The swinging link of a toy arm has an upper and a lower half. One shaft must turn both, driven by a sliding rack. Heights are from the shaft's middle and hold both ways.

- Rack: module 1, 20° pressure angle, 9 mm wide, pitch line 6 mm from the axis. It travels 12.25 mm for 117° of swing. A dot on its upper face marks the gap that faces the axis when the claw is open.
- Bearings: 7.2 mm bores in ABS, from 4.7 to about 15 mm.
- Link halves: each sits between 15.2 and 20.5 mm and must not slip round. A washer-head tapping screw, 2.6 × 8 mm, bears on it at 20.5 mm and has to hold it down.
- If the claw jams, the rack pushes with 79 N.
- The teeth must be set to the rack by a child of ten.
- Wet use, no grease.
- 120,000 a year.

Travel and swing fix the gear: 12.25 mm over 117° is a pitch radius of 6 mm, so 12 teeth of module 1. Made 9 mm wide, one tooth sees 79 / (9 × 1 × 0.245) = 36 MPa when the claw jams, and acetal yields near 65 MPa. Gear and shaft are one moulding, so no joint between them can slip.

Journals of 7 mm run in the bores with 0.2 mm of play. Beyond them each end is 6.6 mm across with two flats, 5.3 mm apart, on which a link half is pressed. Each end passes half of the 0.47 N·m, which puts about 9 MPa on average, and twice that at the edge, on the loaded half of each flat.

The ends stop at 20.4 mm, 0.1 mm below the screw's seat. The screw therefore clamps the link against the shoulder at 15.2 mm, and not against the shaft's end. A cored hole in each end takes its thread. A dot marks the tooth that points straight at the rack when the claw is open; it goes into the rack's dotted gap.

CAD program (FreeCAD, mm):

```python
"""Pinion shaft. Each half of the front link is pressed on the flats down to their shoulder, and screwed to the shaft's end."""

import math
import FreeCAD as App
import Part
from FreeCAD import Vector

TUBE_HEIGHT = 27.5
PIN_DRAFT = 0.55
PILOT_D = 2.1
MODULE = 1.0
PRESSURE_ANGLE = 20
BACKLASH = 0.16
PINION_TEETH = 12
PINION_HALF = 4.5
GEAR_LOW = 15.2
LINK_ANGLE = -13
SHAFT_D = 7
SHAFT_END_D = 6.6
SHAFT_FLATS = 5.3
CUP_FLOOR = 20.5
CUP_TOP = TUBE_HEIGHT
ORIGIN = Vector(0, 0, 0)
UP = Vector(0, 0, 1)


def polar(r, angle):
    return Vector(r * math.cos(math.radians(angle)), r * math.sin(math.radians(angle)), 0)


def narrowing(length):
    """How far a drafted face moves inward over the length."""
    return length * math.tan(math.radians(PIN_DRAFT))


def gear(teeth, phase, level=0, module=MODULE):
    """The outline at height level of a drafted involute gear with rounded roots and a tooth at the angle phase."""
    pitch_r = module * teeth / 2
    base, root, tip = pitch_r * math.cos(math.radians(PRESSURE_ANGLE)), pitch_r - 1.25 * module, pitch_r + module
    involute = lambda r: math.degrees(math.tan(math.acos(base / r)) - math.acos(base / r))
    half = lambda r: math.degrees((math.pi * module - BACKLASH) / 4 / pitch_r) + involute(pitch_r) - involute(max(r, base))
    foot, pitch, inset = root + 0.3 * module, 360 / teeth, narrowing(level)

    # One side of a tooth that points along x, at height 0
    low, start, middle, top = [polar(r, half(r)) for r in (foot, base, (pitch_r + tip) / 2, tip)]
    flank = Part.Circle(start, middle, top)
    fillet = Part.Circle(low, polar(root, pitch / 2), polar(foot, pitch - half(foot)))

    # The same side moved into the tooth by the inset
    along = polar(1, half(base))
    inward = Vector(along.y, -along.x, 0)

    def meet(centre, radius, side):
        """Where the straight part of the side meets a circle."""
        reach = math.sqrt(radius ** 2 - (centre.dot(inward) - inset) ** 2)
        return inward * inset + along * (centre.dot(along) + side * reach)

    centre, radius = flank.Center, flank.Radius - inset
    x = top.x - inset
    side_points = [
        meet(fillet.Center, fillet.Radius + inset, -1),
        meet(centre, radius, 1),
        centre + (middle - centre) * (radius / flank.Radius),
        Vector(x, centre.y + math.sqrt(radius ** 2 - (x - centre.x) ** 2), 0),
    ]

    def place(p, side, angle):
        return App.Rotation(UP, angle).multVec(Vector(p.x, side * p.y, level))

    edges = []
    for k in range(teeth):
        angle = phase + k * pitch
        up = [place(p, -1, angle) for p in side_points]
        down = [place(p, 1, angle) for p in side_points]
        bottom = polar(root - inset, angle + pitch / 2) + Vector(0, 0, level)
        edges += [
            Part.LineSegment(up[0], up[1]).toShape(),
            Part.Arc(up[1], up[2], up[3]).toShape(),
            Part.LineSegment(up[3], down[3]).toShape(),
            Part.Arc(down[3], down[2], down[1]).toShape(),
            Part.LineSegment(down[1], down[0]).toShape(),
            Part.Arc(down[0], bottom, place(side_points[0], -1, angle + pitch)).toShape(),
        ]
    return Part.Wire(edges)


def post(d, start, end):
    """A round boss or hole, d across at start and narrowing toward end."""
    length = abs(end - start)
    return Part.makeCone(d / 2, d / 2 - narrowing(length), length, Vector(0, 0, start), Vector(0, 0, math.copysign(1, end - start)))


def pilot(face, end):
    """The hole in which a screw cuts its thread."""
    return post(PILOT_D + 0.06, face - math.copysign(0.5, end - face), end)


def timing_dot(at, face):
    """Marks the tooth or the gap that lies in the middle of its mesh when the claw is open."""
    return Part.makeCylinder(0.5, 1.3, at + Vector(0, 0, face - 0.3))


def shaft_end():
    """The shaft's end with its two flats."""
    low = SHAFT_FLATS / 2
    high = low - narrowing(CUP_TOP - GEAR_LOW)
    outline = Part.makePolygon([
        Vector(-4, -low, GEAR_LOW), Vector(-4, low, GEAR_LOW),
        Vector(-4, high, CUP_TOP), Vector(-4, -high, CUP_TOP), Vector(-4, -low, GEAR_LOW),
    ])
    flats = Part.Face(outline).extrude(Vector(8, 0, 0))
    # Turned so that the cone's seam falls outside the flats
    return post(SHAFT_END_D, GEAR_LOW, CUP_TOP).rotated(ORIGIN, UP, 90).common(flats)


end, tooth = CUP_FLOOR - 0.1, -90 - LINK_ANGLE

pinion = Part.makeLoft([gear(PINION_TEETH, tooth), gear(PINION_TEETH, tooth, PINION_HALF)], True, True)

profile = Part.makePolygon([
    Vector(0, 0, GEAR_LOW), Vector(4, 0, GEAR_LOW), Vector(4, 0, end - 1.6),
    Vector(SHAFT_FLATS / 2 - 0.3, 0, end), Vector(0, 0, end), Vector(0, 0, GEAR_LOW),
])
turned = Part.Face(profile).revolve(ORIGIN, UP, 360)

half_shaft = pinion.fuse(post(SHAFT_D, PINION_HALF, GEAR_LOW)).fuse(shaft_end().common(turned))
half_shaft = half_shaft.cut(pilot(end, 0))

shaft = half_shaft.fuse(half_shaft.mirror(ORIGIN, UP))
shaft = shaft.cut(timing_dot(polar(4.6, tooth), PINION_HALF))

result = shaft
Part.show(result)
```
